Inside a turbo pump that runs at 36,000 rpm, this housing holds the motor's stator and the lower bearing, keeps the upper bearing's tower in line with them, and leads 90 W into the cooled base on which it stands. Heights run from the base's face, which has a socket 50 across and 17 deep and four M6 threads on 104: the bearing (32 x 9, on two damping rings of 31.5 x 1.5) lies from -12 to -3 and is pushed up with 100 N by a spring on a cap whose 31.9 rim ends at -13.2; the steel stator, 60 across, lies from 26 to 86, with a winding 52 across down to 14 and leads that leave sideways at 18; and the tower, with a spigot of 59.88 and four M5 screws on 74, seats at 102. The stator reaches 70 °C in rough vacuum, and 40 housings are made a year.

Two bearings and a stator must share one axis, so one turned piece of 6061-T6 locates all three. The stator's bore is cut first, and the spigot, flange and bearing seat are then turned true to it. The tower's spigot enters the same bore.

That bore is 59.91, so the stator is shrunk in 0.09 tight, which also carries its heat. At 70 °C the aluminium outgrows the steel by 60 x 11.6e-6 x 50 = 0.035, and 0.055 of grip remains.

The bearing's seat is 32.1, so the ring floats on its damping rings with 0.05 all round. The shoulder above stands 0.5 clear. If the ring touched it, the spring's 100 N would end there and not preload the balls.

The column is 88 across. Its 14 wall leaves 4.5 on each side of the tower's M5 threads. A 54 pocket clears the winding by 1, and a 12 hole lets the leads out. The 120 flange spreads the heat into the base.

CAD program (OpenSCAD, mm):

```openscad
// Motor housing. Holds the stator and, in line with it, the lower bearing, which floats under a shoulder.
// z = 0 lies 34 below the base's face, on which the flange stands.

$fn = 192;
eps = 0.01;

BEARING_Z = 22;
BEARING_W = 9;
BEARING_SEAT_R = 16.05;  // the outer rings ride on the damping rings, clear of their bores and shoulders
BEARING_FLOAT = 0.5;
STATOR_SEAT_R = 29.955;  // the stator is shrunk in, 0.09 tight
MOTOR_Z = 60;
COLUMN_H = 136;
TOWER_CIRCLE = 74;
FLOOR_Z = 34;
SPIGOT_Z = 18;
WINDING_Z = 40;
HOUSING_CIRCLE = 104;
SPINDLE_FLANGE = 8;
DAMPER_ZS = [for (s = [-1, 1]) BEARING_Z + BEARING_W / 2 + 2 * s];
DAMPER_GROOVE = [1.15, 2];  // depth and width
LEAD_Z = 52;
M5_PITCH = 0.8;

flange = FLOOR_Z + SPINDLE_FLANGE;
shoulder = BEARING_Z + BEARING_W + BEARING_FLOAT;

// Points of an arc from angle a0 to a1.
function arc(centre, r, a0, a1, steps = 16) =
    [for (i = [0 : steps]) let (a = a0 + (a1 - a0) * i / steps) centre + r * [cos(a), sin(a)]];

// Places children on a bolt circle, straddling the axes.
module bolt_circle(diameter, count, z = 0) {
    for (k = [0 : count - 1])
        rotate([0, 0, 360 * (k + 0.5) / count])
            translate([diameter / 2, 0, z])
                children();
}

// Blind thread, down from the origin, whose core hole runs two pitches deeper.
module tap(d, depth, pitch) {
    run_out = ceil(2 * pitch);
    translate([0, 0, -depth])
        cylinder(d = d, h = depth + eps);
    translate([0, 0, -depth - run_out])
        cylinder(d = d - pitch, h = depth + run_out + eps);
}

module damper_grooves(zs) {
    deep = DAMPER_GROOVE[0];
    wide = DAMPER_GROOVE[1];
    for (z = zs)
        translate([0, 0, z - wide / 2])
            cylinder(r = 16 + deep, h = wide);
}

module body() {
    rotate_extrude()
        polygon(concat(
            [
                [BEARING_SEAT_R, SPIGOT_Z + 1],
                [16.5, SPIGOT_Z],
                [24.5, SPIGOT_Z],
                [24.98, SPIGOT_Z + 1],
                [24.98, FLOOR_Z],
                [60, FLOOR_Z],
                [60, flange]
            ],
            arc([44 + 2, flange + 2], 2, 270, 180),
            [
                [44, COLUMN_H],
                [30.5, COLUMN_H],
                [STATOR_SEAT_R, COLUMN_H - 1.5],
                [STATOR_SEAT_R, MOTOR_Z],
                [27, MOTOR_Z]
            ],
            arc([27 - 2, WINDING_Z + 2], 2, 0, -90),
            [
                [13.5, WINDING_Z],
                [13.5, shoulder],
                [BEARING_SEAT_R, shoulder]
            ]
        ));
}

difference() {
    body();
    damper_grooves(DAMPER_ZS);
    bolt_circle(HOUSING_CIRCLE, 4, FLOOR_Z - eps)
        cylinder(d = 6.6, h = SPINDLE_FLANGE + 2 * eps);
    bolt_circle(TOWER_CIRCLE, 4, COLUMN_H)
        tap(5, 12, M5_PITCH);
    // motor leads
    translate([0, 0, LEAD_Z])
        rotate([0, -90, 0])
            cylinder(d = 12, h = 44 + eps);
}
```
